Fitters using a glass lifter want to hang a coiled lead or hose on it. A rest for the coil is to sit on top of the lifter's arm.
- It mounts on a 30 × 30 mm aluminium block with two M4 threads, 9.5 mm deep, 8 mm each side of the middle, in a line square to the arm.
- The coil is a bundle up to 50 mm thick and weighs up to 2 kg. It is laid in from above with one hand.
- The arm rolls about its own length as the glass goes from flat to upright, and the coil should stay on.
- Workshop air, some damp.
- 100 a year.

The coil has to drop in easily and not jump out again, so I bend an open trough whose lips lean inwards. Inside it is 86 mm wide, and the mouth is 51.6 mm: a 50 mm bundle goes through, then spreads out below the lips.

It is one strip of 3 mm S355, 50 mm wide, laser-cut with its two 4.5 mm holes and two strap slots, bent four times and zinc-plated. The shortest leg is 23 mm, long enough to lie across the brake's die.

The floor reaches 68 mm to one side of the screws. With the whole 2 kg at its far end, 20 × 68 = 1,360 Nmm on a 50 × 3 section gives 18 MPa. The thickness is there for knocks, since a bent lip would close the mouth. The trough's ends are open, and when the arm rolls upright they face up and down. A 50 mm bundle lies loose in 86 mm, so friction can't be counted on to hold it: with nothing round it, the 2 kg coil can slide out of the lower end and fall on the fitter. So the floor has two slots of 22 × 4 mm, long side across the strip and midway in its width, 22 and 52 mm from the line of the screws on the long side. A 20 mm hook-and-loop strap through both is closed round the bundle before the arm is rolled. The nearer slot leaves 28 mm of floor, and 20 × 46 = 920 Nmm on 28 × 3 gives 22 MPa, which is still little. Whether the strapped coil stays on with the arm upright has to be tested.

The part in build123d (millimetres):

```python
"""Fork."""

import math
from build123d import *

CLEAR = {3: 3.4, 4: 4.5, 5: 5.5, 6: 6.6, 8: 9, 10: 11, 12: 13.5}
FORK_SCREWS = (-8, 8)
FORK_W = 50
FORK_T = 3
FORK_SECTION = [(2, 58), (-21, 32), (-21, FORK_T / 2), (68, FORK_T / 2), (68, 36), (56, 56)]
STRAP_SLOT, STRAP_X = (22, 4), (22, 52)  # for a 20 mm strap, which holds the coil when the arm is upright
Z = Vector(0, 0, 1)
DOWN = (Align.CENTER, Align.CENTER, Align.MAX)


def corner(before, at, after, r):
    """Start, middle and end of the arc that rounds a corner."""
    a, b = (before - at).normalized(), (after - at).normalized()
    half = math.acos(a.dot(b)) / 2
    return [at + a * (r / math.tan(half)), at + (a + b).normalized() * (r / math.sin(half) - r), at + b * (r / math.tan(half))] if r > 0 else [at]


def chained(runs):
    """Straights between the given points and arcs, as one wire."""
    edges = []
    for run, following in zip(runs, runs[1:]):
        edges += [Edge.make_three_point_arc(*run)] if len(run) == 3 else []
        edges += [Edge.make_line(run[-1], following[0])] if (run[-1] - following[0]).length > 1e-6 else []
    return Wire(edges)


def outline(corners, inset=0):
    """A sketch through corners (x, y, radius), anticlockwise, moved inward by inset."""
    points, moved, radii = [Vector(c[0], c[1]) for c in corners], [], []
    for k, (at, c) in enumerate(zip(points, corners)):
        a, b = (at - points[k - 1]).normalized(), (points[(k + 1) % len(points)] - at).normalized()
        moved.append(at + Z.cross(a + b) * (inset / (1 + a.dot(b))))
        radii.append(c[2] - inset * math.copysign(1, a.cross(b).Z) if len(c) > 2 else 0)
    runs = [corner(moved[k - 1], at, moved[(k + 1) % len(moved)], radii[k]) for k, at in enumerate(moved)]
    return Face(chained(runs + runs[:1]))


def oblong(x0, x1, y0, y1, r=0):
    return outline([(x0, y0, r), (x1, y0, r), (x1, y1, r), (x0, y1, r)])


def prism(sketch, start, end, plane=Plane.XY, mode=Mode.ADD):
    extrude(plane.offset(start) * sketch, end - start, dir=plane.z_dir, mode=mode)


def drilled(place, d, depth):
    with Locations(place):
        Cylinder(d / 2, depth, align=DOWN, mode=Mode.SUBTRACT)


def folded(section, t):
    """The section of a sheet bent along its middle line, with an inside radius of one thickness."""
    points, sides = [Vector(p) for p in section], []
    ways = [(b - a).normalized() for a, b in zip(points, points[1:])]
    for side in (-1, 1):
        edge = []
        for at, a, b in zip(points, ways[:1] + ways, ways + ways[-1:]):
            p, turn = at + Z.cross(a + b) * (side * t / 2 / (1 + a.dot(b))), a.cross(b).Z * side
            edge.append((p.X, p.Y, 0 if abs(turn) < 1e-6 else t if turn > 0 else 2 * t))
        sides.append(edge)
    return outline(sides[0] + sides[1][::-1])


with BuildPart() as fork:
    prism(folded(FORK_SECTION, FORK_T), -FORK_W + 15, 15, Plane.XZ)
    for y in FORK_SCREWS:
        drilled(Pos(0, y, FORK_T), CLEAR[4], FORK_T)
    (long, wide), middle = STRAP_SLOT, FORK_W / 2 - 15
    for x in STRAP_X:
        prism(oblong(x - wide / 2, x + wide / 2, middle - long / 2, middle + long / 2, 1), 0, FORK_T, mode=Mode.SUBTRACT)

result = fork.part
```
